Each wheel of a small van throws stones and water up at the deck, and needs a shield over it.

Datum: the centre of the wheel arch, in the tyre's middle plane.
- The tyre is 510 across and 155 wide. Its centre is 2 mm above the datum and rises another 50 on bumps.
- The front wheels steer up to 40 degrees. Turned and risen, the tyre's shoulder reaches 327 mm from the datum, about 36 degrees behind the top.
- Behind each front wheel stands a 40 x 40 steel frame post, its face 372 mm from the datum and its middle 34 mm outboard.
- The shield hangs from one 30 x 30 steel tube, whose end faces down 336 mm above the datum. The tube's middle is 35 to 39 mm outboard.
- Body panels begin 60 mm outboard, drawing in to 50 ahead of the front wheels, and suspension parts 70 mm inboard.
- Cover at least 140 degrees round the tyre, with one shape for all four wheels.
- Stones, salt, wet grit.
- 1,600 a year.

One plain arc serves all four wheels if it can be welded on at a different angle front and rear. I take a strip of 1 mm S235, 112 wide, laser-cut and rolled to an inside radius of 335 through 150 degrees. Steel welds straight to the hanger and shrugs off stones; against the salt it is painted after welding. Stones will chip that paint and let the salt in, so the side toward the tyre gets a stone-chip coating over it.

The risen tyre reaches 2 + 255 + 50 = 307 mm above the datum, so 28 mm stays free while the wheel is straight. A front tyre at full lock reaches 327 mm, which leaves 8 mm. The strip is narrower than the tyre, because panel and suspension leave 130 mm; 12 mm of tyre inboard and 14 mm beside the panel stay uncovered. Ahead of the front wheels the panel draws in to 4 mm from the strip.

The weak point is stiffness. Hung from one place, the longer free end sags about 15 mm under its own weight by estimate, moves some 20 mm toward the tyre as it does, and will swing on rough roads. Beside a rear tyre there is 80 mm of room. There I accept it for the first vans, and would add a stay at the lower end if it touches.

The front liners can't hang from the tube alone. Where the turned and risen tyre comes within 8 mm, the strip would sag about 7 mm toward it, so the first swing would put steel on the tyre. Each front liner is therefore also welded to a stay near its lower rear end, while the arc is held to its radius. I ask the frame's designer for this stay, on the face of the post behind the wheel: a 25 x 3 steel flat, 36 mm long, lying flat, its middle 32 mm outboard and its underside 25 mm below the datum. It fills the 372 - 336 = 36 mm between post and strip; the curve of the strip adds less than 1 mm there, which the weld bridges. As the stay belongs to the post, the liner keeps one shape for all four wheels. The post doesn't have this stay yet, and until it does, the front liners can't be fitted.

Between tube and stay run 556 mm of strip, which weighs 0.0086 N/mm. Reckoned as a flat strip fixed at both ends, it sags 0.0086 x 556^4 / (384 x 210,000 x 9.3) = 1.1 mm, which leaves about 7 of the 8 mm for swinging. The liner weighs about 0.8 kg.

CAD program (FreeCAD, mm):

```python
"""Wheel liner. Z is the axis of the arch, through the brief's datum, but z = 0 is an edge of the strip and not the tyre's middle plane:
on the van's right the inboard edge, 66 mm inboard of that plane; on its left the outboard edge, 46 mm outboard."""

import FreeCAD as App
import Part
from FreeCAD import Vector

LINER_R = 335
LINER_W = 112
LINER_SWEEP = 150

profile = Part.Face(Part.makePolygon([
    Vector(LINER_R, 0, 0),
    Vector(LINER_R, 0, LINER_W),
    Vector(LINER_R + 1, 0, LINER_W),
    Vector(LINER_R + 1, 0, 0),
    Vector(LINER_R, 0, 0),
]))
liner = profile.revolve(Vector(0, 0, 0), Vector(0, 0, 1), LINER_SWEEP)

result = liner
Part.show(result)
```
